A travel drive on a tracked machine keeps mud out with a face seal: two lapped metal rings, each carried by a rubber ring. This part holds the standing half. Places count outward from the flange it sits against.

1. Spigot on the flange: 160.08 mm in diameter, 5 mm long. The joint must be oil-tight.
2. Lapped faces meet at 18 mm. The metal ring's flange is 164 mm across and 2.5 mm thick.
3. Rubber ring: 8.3 mm cord on a 161.8 mm circle, centred at 10.5 mm. There the metal ring measures 155.2 mm, on a 10 degree cone. The rubber needs a matching cone outside it and about 20% squeeze.
4. A turning skirt of 186 mm bore surrounds the space from 1.5 to 19.5 mm.
5. 41 rpm, gear oil inside at up to 0.5 bar, mud and stones outside.
6. 200 a year.

The rubber ring decides the inside. The cone runs from 170.15 mm behind the mouth's lip to 166.5 mm at the floor, close to 10 degrees. At the cord it measures 168.4 mm, so the gap is (168.4 - 155.2) / 2 = 6.6 mm and the 8.3 mm cord is squeezed by 20%. Before it is squeezed, the rubber ring measures 161.8 + 8.3 = 170.1 mm outside. A plain cone would be 170.5 mm wide at the mouth and let it slip out during fitting. So the last 1 mm closes to a lip of 169 mm in diameter, which overlaps the rubber by 0.55 mm all round. Its edges are broken, to spare the rubber. The lip clears the metal ring's flange by 2.5 mm, so that ring can float.

A 5 mm floor with a 160 mm bore presses on the spigot with 0.08 mm of interference, and flange sealant makes it tight. Bore and cone are turned in one chucking, so the seal runs true.

Outside, the part is 184 mm in diameter and 16.5 mm long. That leaves 1 mm to the turning skirt over 15 mm of length: a labyrinth that keeps stones off the seal.

The load is small. S355 from a ring sawn off hollow bar wastes little, and paint protects it.

The model, in OpenSCAD:

```openscad
// Seal housing. Holds the standing half of the face seal; it is pressed on the spindle with flange sealant.
// The flange it sits against is at Z -79, and Z points outward from it.

$fn = 360;

LEAD = 1;  // twice the lead-in chamfers, which are 0.5 here
SPINDLE_FLANGE_U = -79;
SEAL_PILOT = [160, -74];
FACE_SEAL_U = -61;
HOUSING_LIP = [169, 1.5];  // keeps the rubber ring in during fitting
HOUSING_RAMP = [[170.15, 2.5], [166.5, 13]];
HOUSING_D = 184;

lead_in = LEAD / 2;
lip_break = 0.2;

// The [radius, Z] of a [diameter, depth behind the seal face].
function rim(place) = [place[0] / 2, FACE_SEAL_U - place[1]];

mouth = rim(HOUSING_LIP);
behind = rim(HOUSING_RAMP[0]);
ramp_floor = rim(HOUSING_RAMP[1]);
pilot_r = SEAL_PILOT[0] / 2;
housing_r = HOUSING_D / 2;

module housing() {
    rotate_extrude()
        polygon([
            // flange face and outside
            [pilot_r + lead_in, SPINDLE_FLANGE_U],
            [housing_r, SPINDLE_FLANGE_U],
            [housing_r, mouth[1] - lead_in],
            [housing_r - lead_in, mouth[1]],
            // mouth
            [mouth[0] + lead_in, mouth[1]],
            [mouth[0], mouth[1] - lead_in],
            // the lip's inner edge, which meets the rubber
            [mouth[0], behind[1] + lip_break],
            [mouth[0] + lip_break, behind[1]],
            // ramp and pilot bore
            behind,
            ramp_floor,
            [pilot_r, ramp_floor[1]],
            [pilot_r, SPINDLE_FLANGE_U + lead_in]
        ]);
}

housing();
```
